Spring units pull a robot's rods together. Each unit ends in an aluminium yoke that pivots on two shoulder screws, one on either side of a rod end. The bearing between yoke and screw is wanted.

Measured outward from the rod's axis:
- the rod end's flat lies at 11 mm
- the yoke's arm runs from 12.5 to 18.5 mm, with a 9 mm eye
- the screw's shoulder, 6 mm thick, runs from 11 to 19 mm, where its 10 mm head begins

The yoke swings up to 41° each way, 30 cycles a minute, without grease. The spring pulls with 199 N at most, shared by two bearings. Aluminium must not rub on aluminium, nor on the screw's head. Quantity: 4,800 a year.

The load is small: 100 N on a bearing 6 mm across and 7.8 mm long is about 2 MPa. Plain acetal takes that dry, so a turned bush is enough.

The bush is 9.06 mm outside and presses into the 9 mm eye, so it turns with the yoke and all sliding happens on the steel screw. Its bore is 6.1 mm.

The ends keep the metals apart. A flange 12 mm across and 1.4 mm thick fills the gap between yoke and rod end, down to 0.1 mm. At the other end the bush stands 0.4 mm out of the yoke, so the screw's head would touch plastic first, and there too 0.1 mm is left. The yoke can thus neither rub nor jam. Flange, bore and outside come from rod in one chucking.

The model, in CadQuery:

```python
"""Yoke roller; z = 0 is the inner face of the yoke's arm, 12.5 from the rod's axis, and z points outward to the screw's head."""

import cadquery as cq

YOKE_GAP = 25
YOKE_W = 37
PIVOT_D = 6
ROLLER_D = 9
ROLLER_FLANGE = (12, 1.4)
ROLLER_PRESS = 0.06

ROLLER_LENGTH = (YOKE_W - YOKE_GAP) / 2 + 0.4
ROLLER_PROFILE = [((ROLLER_D + ROLLER_PRESS) / 2 - 0.3, ROLLER_LENGTH), ((ROLLER_D + ROLLER_PRESS) / 2, ROLLER_LENGTH - 0.3),
                  ((ROLLER_D + ROLLER_PRESS) / 2, 0), (ROLLER_FLANGE[0] / 2, 0), (ROLLER_FLANGE[0] / 2, -ROLLER_FLANGE[1])]
ROLLER_BORE = PIVOT_D + 0.1

result = (
    cq.Workplane("XZ")
    .polyline([(ROLLER_BORE / 2, ROLLER_LENGTH), *ROLLER_PROFILE, (ROLLER_BORE / 2, -ROLLER_FLANGE[1])])
    .close()
    .revolve(360, (0, 0), (0, 1))
)
```
